- Holds the inner end of a drone's arm between two hub plates, and sets how far in the arm goes and its roll.
- Datum: the craft's upright axis and the lower plate's top. The upper plate lies 42 mm higher. The clamp's middle is 50 mm out.
- Arm: 30 mm tube, rising 4° outward, its axis 19.9 mm up at the clamp's middle. Its end flange, 1.5 mm thick and 29.5 mm across with a 22 mm bore for leads, must stop 6.4 mm inboard of there.
- The tube has a 3.4 mm hole on top at the clamp's middle.
- Both plates have M3 clearance holes 18.5 mm to each side; the upper also has one on the centreline. The lower has a 3.05 mm pin hole 11 mm to the right, looking outward.
- Load: 990 N downward from the tube.
- The arm slides in from outside and is tightened from above.
- 240 a year, outdoors.

The bore must sit at 4° and in line with the arm, so I mill the clamp from 6061 and locate it with a 3 mm pin in its foot.

The block is 8 mm thick and 44 mm wide, which leaves about 1.8 mm of metal on each side of the pinch screw. A boss 36 mm across adds 5 mm inboard. It holds the shoulder that stops the arm: the bore narrows there from 30.1 to 25 mm, which catches the flange and still passes the leads. The tube's end is square to its slope, so its underside gets about 7.3 mm of full bore, and 990 N presses there at 990 / (30 × 7.3) = 4.5 MPa.

A 1 mm slit on one side lets a long M3 screw from above draw the jaws together. A thread over the tube's hole takes a screw that pins its roll. A 0.5 mm lead-in helps the tube enter.

The part in OpenSCAD (millimetres):

```openscad
/*
Root clamp. The origin is the block's middle, 50 mm from the craft's upright axis and 21 mm over the lower plate's top; x points outward, z up.

The same function makes the arm's outer clamp, a plainer one 82 mm out.
*/

$fn = 96;
eps = 0.01;

M3_CLEAR = 3.4;
DIAGONAL = 1000;
DIHEDRAL = 4;
ARM_D = 30;
ARM_L = 408;
ARM_REACH = DIAGONAL / 2 / cos(DIHEDRAL);
BUSH_FLANGE = 1.5;
SOCKET_STOP = 48;
DOWEL_D = 3;
DOWEL_L = 8;
ARM_ROOT = ARM_REACH - SOCKET_STOP - ARM_L;
HUB_GAP = 42;
CLAMP_R = [50, 82];
CLAMP_T = 8;
CLAMP_W = 44;
CLAMP_SCREW_Y = 18.5;
CLAMP_SLIT = 1;
CLAMP_THREAD = 8;
CLAMP_BORE = ARM_D + 0.1;
CLAMP_LEAD_IN = 0.5;
CLAMP_BOSS = [36, 5];  // the root clamp's boss has the shoulder that stops the arm
CLAMP_MOUTH = 25;
CLAMP_DOWEL_Y = -11;
CLAMP_DOWEL_OUT = 2;
CLAMP_DROP = (CLAMP_R[1] - CLAMP_R[0]) / 2 * tan(DIHEDRAL);  // the bore lies so much under the root clamp's middle, and over the outer clamp's
ARM_STOP = ARM_ROOT - BUSH_FLANGE - CLAMP_R[0] / cos(DIHEDRAL);  // the shoulder, along the bore from the root clamp's middle

// The arm's axis at a clamp's middle; z points outward.
module clamp_axis(root) {
    translate([0, 0, root ? -CLAMP_DROP : CLAMP_DROP])
        rotate([0, 90 - DIHEDRAL, 0])
            children();
}

module arm_clamp(root) {
    bore = CLAMP_BORE / 2;
    face = CLAMP_T / 2;

    difference() {
        union() {
            cube([CLAMP_T, CLAMP_W, HUB_GAP], center = true);
            if (root)
                translate([-face - CLAMP_BOSS[1], 0, -CLAMP_DROP])
                    rotate([0, 90, 0])
                        cylinder(d = CLAMP_BOSS[0], h = CLAMP_BOSS[1] + eps);
        }

        clamp_axis(root) {
            cylinder(d = root ? CLAMP_MOUTH : CLAMP_BORE, h = 2 * CLAMP_W, center = true);
            translate([0, 0, ARM_STOP])
                cylinder(r = bore, h = CLAMP_W);
        }

        // lead-in
        translate([face - 2 * CLAMP_LEAD_IN, 0, (root ? -CLAMP_DROP : CLAMP_DROP) + face * tan(DIHEDRAL)])
            rotate([0, 90, 0])
                cylinder(r1 = bore - CLAMP_LEAD_IN, r2 = bore + CLAMP_LEAD_IN + eps, h = 2 * CLAMP_LEAD_IN + eps);

        translate([0, CLAMP_W / 2, 0])
            cube([CLAMP_W, CLAMP_W, CLAMP_SLIT], center = true);

        // the long screw passes the upper jaw and draws the slit shut
        translate([0, CLAMP_SCREW_Y, 0]) {
            cylinder(d = M3_CLEAR, h = HUB_GAP);
            translate([0, 0, -HUB_GAP])
                cylinder(d = 3, h = HUB_GAP + eps);
        }

        if (root)
            cylinder(d = 3, h = HUB_GAP);  // a screw here pins the tube

        for (end = [0, 180])
            rotate([0, end, 0])
                translate([0, -CLAMP_SCREW_Y, HUB_GAP / 2])
                    blind_thread(3, CLAMP_THREAD);

        translate([0, CLAMP_DOWEL_Y, -HUB_GAP / 2 - eps])
            cylinder(d = DOWEL_D, h = DOWEL_L - CLAMP_DOWEL_OUT + eps);
    }
}

// A tapped hole down from z = 0, with three pitches of drilled hole and the drill's point under it.
module blind_thread(d, depth) {
    pitch = d == 3 ? 0.5 : 0.7;
    core = (d - pitch) / 2;
    end = depth + 3 * pitch;
    rotate_extrude()
        polygon([
            [0, eps],
            [0, -end - core / tan(70)],
            [core, -end],
            [core, -depth],
            [d / 2, -depth],
            [d / 2, eps]
        ]);
}

arm_clamp(true);
```
